Two racks turn this shaft 90 degrees, and it turns a valve stem. Heights are from the actuator's underside.

- Racks: module 2, 25 degrees, pitch lines 14 mm either side of the axis, teeth from 24 to 54. Webs up to 3.8 mm thick cross them at 31.5 and 46.5, reaching to 8.4 mm from the axis.
- Housing: 32 mm bore at the bottom, where the shaft enters; top face at 79.
- Bottom seal and guide: O-ring 28.5 x 2; split ring 1.5 mm thick, 3 mm wide.
- Top bearing: 17.03 mm bore, 69.5 to 76.3.
- Stop cam: 17.12 mm square hole, 8 mm thick, seated at 55.
- Above 79: washers 2.5 mm thick in all, then a 17 mm circlip.
- Stem: 11 mm square, up to 16.
- Switches: VDI/VDE 3845 end, 20 mm high.

Loads: 63 N m, 5.5 kN sideways at 59.5, 460 N downwards. We build 3,000 a year.

Pitch radius 14 mm at module 2 makes 14 teeth. The shaft is steel C45: turned, hobbed, hardened at the teeth and cam seat, and nickel plated.

Everything that passes the 32 mm bore is at most 31.6 mm across, teeth included. The bottom collar has a 28.7 mm groove, which squeezes the O-ring 17%, and another for the split ring. Between collar and teeth a 21 mm waist gives the hob room to run out.

Two grooves 4.2 mm wide and 16 mm in diameter clear the racks' webs. Torsion there is 16 x 63 N m / (π x 16³), about 78 MPa.

Above the teeth come a 17 mm square for the cam, a 16.96 mm journal and the circlip's groove, which carries the downward push. The top is a 14 mm spindle with a 4 mm slot. The bottom socket is 11.06 mm square, with a countersunk mouth to find the stem and a deeper pilot hole for chips.

The part in FreeCAD (millimetres):

```python
"""Pinion."""

import math
import FreeCAD as App
import Part
from FreeCAD import Vector

M6 = (6, 1, 5)
SQUARE, SQUARE_PLAY, PILOT = 11, 0.06, 11.2  # ISO 5211 drive square for 63 N m
HEIGHT = 79
AXIS_Z = 39
LOWER_BORE = 32
MODULE, TEETH, PRESSURE_ANGLE, BACKLASH = 2, 14, 25, 0.08
PITCH_R, PITCH = MODULE * TEETH / 2, math.pi * MODULE
TIP_R, ROOT_CIRCLE_R = PITCH_R + 1.8, PITCH_R - 1.25 * MODULE  # short tips leave room for round roots in the rack
GEAR_Z, WAIST_D = (23.5, 55), 21
WEB_GROOVE_D, WEB_GROOVE_W, WEB_GROOVE_R, WEB_PITCH = 16, 4.2, 1, 15  # the racks' webs run in these
PINION_END, COLLAR_D, COLLAR_TOP = -1.5, 2 * TIP_R, 8.4
PINION_GROOVE_D = 28.7
PINION_GROOVE = (0, 2.8)
RING_T = 1.5
RING_W = 3
RING_PLAY = 0.2
RING_GROOVE_W, PINION_RING_Z = RING_W + 0.2, 4
SHAFT_D = 17
SHAFT_TOP = 85
CAM_SQUARE = 17
SPINDLE_D, SPINDLE_H, SPINDLE_SQUARE, SPINDLE_L, SLOT, SPINDLE_TAP = 14, 20, 11, 12, 4, 12  # VDI/VDE 3845
SOCKET_MOUTH_D, SOCKET_DEPTH, SOCKET_PILOT = 16, 17, 23
CAM_T = 8
THRUST_T, SHIM_T, CLIP_T, CLIP_GROOVE_D, CLIP_GROOVE_W = 1.5, 1, 1, 16.2, 1.1  # DIN 988 and DIN 471
CLIP_Z = HEIGHT + THRUST_T + SHIM_T


def polar(radius, degrees):
    angle = math.radians(degrees)
    return Vector(radius * math.cos(angle), radius * math.sin(angle), 0)


def hole(d, depth, top):
    """A hole down from the given height."""
    return Part.makeCylinder(d / 2, depth, Vector(0, 0, top - depth))


def drill_depth(thread, depth):
    return round(depth + 1.6 * thread[1], 1)


def tapped(thread, depth, top):
    """A blind thread down from the given height, with room under the tap."""
    return hole(thread[0], depth, top).fuse(hole(thread[2], drill_depth(thread, depth), top))


def square_bar(across, start, length):
    """A square bar up from the given height."""
    return Part.makeBox(across, across, length, Vector(-across / 2, -across / 2, start))


def flats(across, start, length):
    """What is milled off a shaft to leave a square."""
    return Part.makeCylinder(across, length, Vector(0, 0, start)).cut(square_bar(across, start, length))


def ring(d, start, end):
    """What is turned off to leave a groove of diameter d."""
    base = Vector(0, 0, start)
    return Part.makeCylinder(TIP_R + 2, end - start, base).cut(Part.makeCylinder(d / 2, end - start, base))


def spline(points):
    curve = Part.BSplineCurve()
    curve.interpolate(points)
    return curve


def gear_outline(start):
    angle = math.radians(PRESSURE_ANGLE)
    base = PITCH_R * math.cos(angle)
    half = (PITCH / 2 - BACKLASH) / (2 * PITCH_R) + math.tan(angle) - angle
    rolls = [math.sqrt((TIP_R / base) ** 2 - 1) * k / 5 for k in range(6)]
    flank = [(base * math.hypot(1, t), math.degrees(half - t + math.atan(t))) for t in rolls]
    foot = flank[0][1]
    gear = []
    for k in range(TEETH):
        at = (k + 0.5) * 360 / TEETH
        rise = [polar(r, at - a) for r, a in flank]
        fall = [polar(r, at + a) for r, a in reversed(flank)]
        root = polar(ROOT_CIRCLE_R, at + foot)
        gear += [
            Part.LineSegment(polar(ROOT_CIRCLE_R, at - foot), rise[0]),
            spline(rise),
            Part.Arc(rise[-1], polar(TIP_R, at), fall[0]),
            spline(fall),
            Part.LineSegment(fall[-1], root),
            Part.Arc(root, polar(ROOT_CIRCLE_R, at + 180 / TEETH), polar(ROOT_CIRCLE_R, at + 360 / TEETH - foot)),
        ]
    return Part.Face(Part.Wire([curve.toShape() for curve in gear])).translated(Vector(0, 0, start))


PINION_TOP, SQUARE_TOP = HEIGHT + SPINDLE_H, GEAR_Z[1] + CAM_T - 0.2
PINION_GROOVES = [(PINION_GROOVE_D, *PINION_GROOVE), (LOWER_BORE - RING_PLAY - 2 * RING_T, PINION_RING_Z, PINION_RING_Z + RING_GROOVE_W),
                  (CLIP_GROOVE_D, CLIP_Z + CLIP_T - CLIP_GROOVE_W, CLIP_Z + CLIP_T)]  # diameter, from, to

r, waist, collar, spindle = SHAFT_D / 2 - 0.02, WAIST_D / 2, COLLAR_D / 2, SPINDLE_D / 2
profile = [(0, PINION_END), (collar, PINION_END), (collar, COLLAR_TOP), (waist, COLLAR_TOP), (waist, SQUARE_TOP - 0.6), (waist - 0.6, SQUARE_TOP),
           (r, SQUARE_TOP), (r, SHAFT_TOP - 1), (r - 0.6, SHAFT_TOP), (spindle, SHAFT_TOP), (spindle, PINION_TOP - 1.5), (spindle - 1.5, PINION_TOP), (0, PINION_TOP),
           (0, PINION_END)]
pinion = Part.Face(Part.makePolygon([Vector(x, 0, z) for x, z in profile])).revolve(Vector(0, 0, 0), Vector(0, 0, 1), 360)
for d, start, end in PINION_GROOVES:
    pinion = pinion.cut(ring(d, start, end))
pinion = pinion.cut(flats(CAM_SQUARE, GEAR_Z[1], CAM_T))
pinion = pinion.cut(flats(SPINDLE_SQUARE, PINION_TOP - SPINDLE_L, SPINDLE_L))
pinion = pinion.fuse(gear_outline(GEAR_Z[0]).extrude(Vector(0, 0, GEAR_Z[1] - GEAR_Z[0]))).removeSplitter()
for z in (AXIS_Z - WEB_PITCH / 2, AXIS_Z + WEB_PITCH / 2):
    web_groove = ring(WEB_GROOVE_D, z - WEB_GROOVE_W / 2, z + WEB_GROOVE_W / 2)
    inner = [e for e in web_groove.Edges if isinstance(e.Curve, Part.Circle) and e.Curve.Radius < TIP_R]
    pinion = pinion.cut(web_groove.makeFillet(WEB_GROOVE_R, inner))

slot = Part.makeBox(2 * SHAFT_D, SLOT, SLOT, Vector(-SHAFT_D, -SLOT / 2, PINION_TOP - SLOT))
pinion = pinion.cut(slot)  # in line with the disc that the valve stem turns, to show its position
pinion = pinion.cut(tapped(M6, SPINDLE_TAP, PINION_TOP))

socket = square_bar(SQUARE + SQUARE_PLAY, PINION_END, SOCKET_DEPTH - PINION_END)
pilot = hole(PILOT, SOCKET_PILOT - PINION_END, SOCKET_PILOT)
mouth = Part.makeCone(SOCKET_MOUTH_D / 2, 0, SOCKET_MOUTH_D / 2, Vector(0, 0, PINION_END))
pinion = pinion.cut(pilot.fuse(mouth)).cut(socket)

result = pinion.removeSplitter()
Part.show(result)
```
